Close to the arc, a small roller runs along a plate edge and steers a welding carriage. Design the piece that holds it at the foot of its upright. Datum: the upright's web face; x toward the work.
- Upright: a vertical steel channel, 20 mm wide and 3 mm deep inside. Two M3 screws come through its web, 11 mm apart.
- Roller: 23 mm across, 4.6 mm thick, on a vertical 6 mm pin at x 22, level with the screws. The pin is pressed in at its upper end.
- The roller alone may touch the work, with up to 100 N toward the upright.
- The holder passes low over plate, so its height is limited to 13 mm.
- Molten spatter lands on it all day.
- 600 pieces a year, two for each carriage.

Spatter settles the material. It freezes on copper without fusing, and can be knocked off, where it would weld itself to steel. Copper also spreads the arc's heat.

The block is 32 × 32 × 11 mm. A slot 5 mm high, open on three sides, takes the roller with 0.4 mm to spare and lets dirt fall out. The lower cheek is 2.5 mm thick; the upper, 3.5 mm, grips the pin. The front ends at x 32 while the roller reaches 33.5, so the roller touches first, and 6 mm corner chamfers keep that true up to 9° askew.

At the back a tongue 19.8 mm wide enters the channel and stops the holder turning. It is 3.2 mm long, so it seats on the web. The roller's push goes straight into that face, and the M3 screws only hold the block there.

The model, in CadQuery:

```python
"""Roller holder."""

import cadquery as cq


def grid(us, vs):
    return [(u, v) for u in us for v in vs]


def both(size, centre=0):
    return centre - size, centre + size


UPRIGHT_T = 6
UPRIGHT_WEB = 3
CHANNEL_W, CHANNEL_PLAY = 20, 0.2
KEYED_W, KEYED_H = CHANNEL_W - CHANNEL_PLAY, UPRIGHT_T - UPRIGHT_WEB + CHANNEL_PLAY
HOLDER_L = 32
HOLDER_W = 32
HOLDER_T = 11
HOLDER_CORNER = 6
FORK_X, FORK_ZS = 10, (2.5, 7.5)
HOLDER_SCREWS = grid(both(5.5), (sum(FORK_ZS) / 2,))
GUIDE_X = 22
GUIDE_BORE = 6


def block(length, width, height):
    return cq.Workplane("XY").box(length, width, height, centered=(False, True, False))


def holder_blank():
    return (
        block(HOLDER_L, HOLDER_W, HOLDER_T)
        .edges("|Z and >X")
        .chamfer(HOLDER_CORNER)
        .faces(">Z")
        .workplane(origin=(GUIDE_X, 0, HOLDER_T))
        .hole(GUIDE_BORE)
        .faces(">Z")
        .edges("%CIRCLE")
        .chamfer(0.3)
    )


shoulders = block(KEYED_H, HOLDER_W, HOLDER_T).cut(block(KEYED_H, KEYED_W, HOLDER_T))
fork = block(HOLDER_L - FORK_X, HOLDER_W, FORK_ZS[1] - FORK_ZS[0]).translate((FORK_X, 0, FORK_ZS[0]))
screws = cq.Workplane("YZ").pushPoints(HOLDER_SCREWS).circle(3 / 2).extrude(FORK_X)

holder = holder_blank().cut(shoulders).cut(fork).cut(screws)

result = holder
```
